Inside a conveyor, a plastic slide block at each side carries one end of a sprung axle that keeps the belt tight. Each block must be guided from above and below along a welded steel side plate, so a machine takes four guides and a year's build 100. Set y = 0 on the plate's inner face, z = 0 at the block's centre. The block is 78 mm long and 30 mm square, lies between y = 2.5 and 32.5, and travels 670 mm in a straight line. A wheel on the axle turns right beside the block, beyond y = 32.7. Spring and belt pull along the travel, so the guides see only about 100 N a side. Welding may draw them by some tenths of a millimetre. Dust and juice get in.

With 100 N to carry, the guide is there for position, and a plain strip welded by its edge to the side plate will do. It is laser-cut from S235, 6 mm thick, thick enough to stay straight beside a small weld.

The block sweeps 670 + 78 = 748 mm. The strip is 758 mm long, so the block is still held, with 5 mm to spare, at both ends.

It stands 22 mm out from the plate. That puts 19.5 mm of it over the 30 mm block and leaves almost 11 mm to the turning wheel. Each strip is set with its face at z = 16 or -16, 1 mm off the block, so that weld distortion and dirt don't jam it. The weld runs only along the side away from the block, because the block can drift right into the corner on its own side and would ride up on a bead there. The strip has no holes and no top or bottom, so one piece serves all four places.

The part in FreeCAD (millimetres):

```python
"""Take-up rail. A slide runs between two of these.

Drawn about its own middle: y = 0, z = 0 here is y = 11, z = 19 or -19 from the plate's face and the block's centre.
x is counted along the conveyor, so the strip lies from 967 to 1725.
"""

import FreeCAD as App
import Part
from FreeCAD import Vector

FILLER_LIFT = 650
TAKE_UP = (1660, -36)
SLIDE_REAR = 28
SLIDE_FRONT = 50
TAKE_UP_RAIL_T = 6

x0 = TAKE_UP[0] - FILLER_LIFT - SLIDE_REAR - 15
x1 = TAKE_UP[0] + SLIDE_FRONT + 15

result = Part.makeBox(x1 - x0, 22, TAKE_UP_RAIL_T, Vector(x0, -11, -TAKE_UP_RAIL_T / 2))
Part.show(result)
```
